The drone stands on four bent tubes. At each bend, where an upright leg turns into a level skid, we need a soft foot that takes the ground contact.

The tube is 18 mm in diameter, bent to a 40 mm radius on its centreline. Leg and skid enclose 69 degrees. The skid's axis must stand 18 mm above the ground. Past the bend the skid is straight for 70 mm, then a 22 mm coupler follows; the leg is straight for much further. The foot goes on over the skid's end before the coupler is fitted.

The aircraft weighs about 26 kg, shared by four feet, and lands on soil, stubble and concrete. The foot must stay put without tools or fasteners. 1,600 a year, please.

The foot must cushion landings and pass over a bent tube, so it is a soft foam sleeve. The bore is curved, so it is moulded round a bent mandrel and stretched off it.

Its outer radius is 18 mm, which puts the skid's axis at the height asked and leaves 9 mm of foam between tube and ground. The inside of the bend never touches the ground. There the section is flattened to 15 mm from the axis, with 6 mm corners.

The bore is 17.6 mm on an 18 mm tube, so it grips by its own stretch. The sleeve covers the whole bend and runs on for 31 mm along the skid, where the weight rests, but only 10 mm up the leg. That leaves 39 mm free before the coupler.

How fast the foam wears on concrete is to be tested.

The model, in build123d:

```python
"""Elbow."""

import math
from build123d import *

LEG_R = 208
LEG_D = 18
LEG_BEND = 40
LEG_XY = LEG_R / math.sqrt(2)
LEG_TOP, LEG_KNEE, LEG_HEEL, SKID_Z, COUPLER_X = 432, 357, (286, 266), 18, 146
COUPLER_L = 22
ELBOW_R, ELBOW_FLAT, ELBOW_CORNER, ELBOW_ENDS = 18, 15, 6, (10, 31)


def bent(points, radius):
    with BuildLine() as path:
        FilletPolyline(*points, radius=radius)
    return Wire(path.edges())


def leg_points(hand):
    """From the leg's top, for the leg at +x and at y of that sign."""
    heel = Vector(LEG_HEEL[0] - LEG_XY, hand * (LEG_HEEL[1] - LEG_XY), SKID_Z - LEG_TOP)
    return [Vector(), Vector(0, 0, LEG_KNEE - LEG_TOP), heel, Vector(COUPLER_X + COUPLER_L / 2 - LEG_XY, heel.Y, heel.Z)]


HEEL_ANGLE = (leg_points(1)[1] - leg_points(1)[2]).get_angle(Vector(-1, 0, 0))
HEEL_RUN = LEG_BEND / math.tan(math.radians(HEEL_ANGLE / 2))


def elbow_path(beyond=0.0):
    """In the bend's own plane, from the skid's side round to the leg's."""
    up = Vector(1, 0).rotate(Axis.Z, HEEL_ANGLE)
    return bent([Vector(HEEL_RUN + ELBOW_ENDS[1] + beyond, 0), Vector(), up * (HEEL_RUN + ELBOW_ENDS[0] + beyond)], LEG_BEND)


with BuildPart() as p:
    with BuildSketch(Plane.YZ.offset(HEEL_RUN + ELBOW_ENDS[1])) as s:
        Circle(ELBOW_R)
        Polygon((0, -ELBOW_R), (ELBOW_FLAT, 1 - ELBOW_R), (ELBOW_FLAT, ELBOW_R - 1), (0, ELBOW_R), align=None)
        with Locations((ELBOW_FLAT, 0)):
            Rectangle(ELBOW_R, 2 * ELBOW_R, align=(Align.MIN, Align.CENTER), mode=Mode.SUBTRACT)
        fillet(s.vertices().group_by(Axis.X)[-1], ELBOW_CORNER)
        Circle(LEG_D / 2 - 0.2, mode=Mode.SUBTRACT)
    sweep(path=elbow_path())

result = p.part
```
